A magnet bar under a welding carriage is raised and lowered 15 mm by a crank, only when the carriage is lifted or set down. An 8 mm ground steel post stands on the bar, and this part keeps that post upright.
Take the post's axis as datum, with heights from the floor:
- The carrying wall is a vertical plate whose face lies 18.2 mm from the axis. It has two countersunk M4 clearance holes, 7 mm either side of the axis, at height 49.5. The screws come through the wall and reach 6 mm beyond its face.
- The bar's top rises to 40.5. The housing roof is at 73.
- The post's top moves between 56 and 71.
- A motor stands 23 mm from the axis, on the side away from the wall.
- The crank drags the bar sideways with up to 50 N.
- Iron dust is about, and nobody will oil it. We need 200 a year.

This is a bracket with one accurate hole, so I mill it from 6061 bar and anodise it; the hard skin suits a dry post that moves only when the carriage is set down or lifted.

The block is 16 mm high and starts at height 41.5, 1 mm above the raised bar. With the bar down, the post still fills 14.5 mm of the bore, and with the bar up it fills all 16. The bore is 8.1 mm: loose enough that some dust won't jam it, close enough to keep the bar upright.

From the wall the block reaches 8 mm past the axis, which leaves about 4 mm of metal round the bore and 15 mm to the motor. It is 24 mm wide, so the two M4 threads lie on either side of the bore and don't run into it. The 50 N at 18.2 mm from the wall makes 0.9 N m, or a pull of about 65 N on each screw, 14 mm apart. The crank drags at the underside of the 8 mm bar, which is at height 17.5 with the bar down, 32 mm below the screws. That twists the block on the wall with another 1.6 N m, or 114 N up on one screw and down on the other; with half of the drag itself, each takes about 117 N across. A tightened M4 presses the block to the wall with about 3 kN, and at a friction of 0.15 that holds 450 N per screw.

The part in build123d (millimetres):

```python
"""Magnet guide. Its origin lies on the post's axis, in its underside."""

from build123d import *

TRACK_Y = -15
CHEEK_IN = 37
YOKE = (152, 36, 8)
YOKE_Y = TRACK_Y - CHEEK_IN + 0.2 + YOKE[1] / 2
LIFT_POST = (8, 45)
LIFT_GUIDE_W = 24
LIFT_GUIDE_H = 16
LIFT_GUIDE_SCREWS = (-7, 7)
THREAD_PITCH = {3: 0.5, 4: 0.7, 5: 0.8, 6: 1, 8: 1.25}
LEAD_IN = 0.4
DOWN = (Align.CENTER, Align.CENTER, Align.MAX)
NY = (0, -1, 0)
NZ = (0, 0, -1)


def facing(way, *points):
    """Places at these points whose z points along way."""
    return [Location(Plane(point, z_dir=way)) for point in points]


def drilled(places, d, depth, lead=0.0):
    with Locations(*places):
        Cylinder(d / 2, depth, align=DOWN, mode=Mode.SUBTRACT)
        if lead:
            Cone(d / 2, d / 2 + lead, lead, align=DOWN, mode=Mode.SUBTRACT)


def tapped(places, d, depth):
    """A blind thread, drilled three pitches deeper."""
    drilled(places, d, depth)
    drilled(places, round(d - THREAD_PITCH[d], 1), depth + 3 * THREAD_PITCH[d])


back = TRACK_Y - CHEEK_IN - YOKE_Y
with BuildPart() as guide:
    with BuildSketch():
        with Locations((0, back)):
            RectangleRounded(LIFT_GUIDE_W, 8 - back, 2, align=(Align.CENTER, Align.MIN))
    extrude(amount=LIFT_GUIDE_H)
    drilled(facing(NZ, (0, 0, 0)), LIFT_POST[0] + 0.1, LIFT_GUIDE_H, LEAD_IN)
    tapped(facing(NY, *[(x, back, LIFT_GUIDE_H / 2) for x in LIFT_GUIDE_SCREWS]), 4, 8)

result = guide.part
```
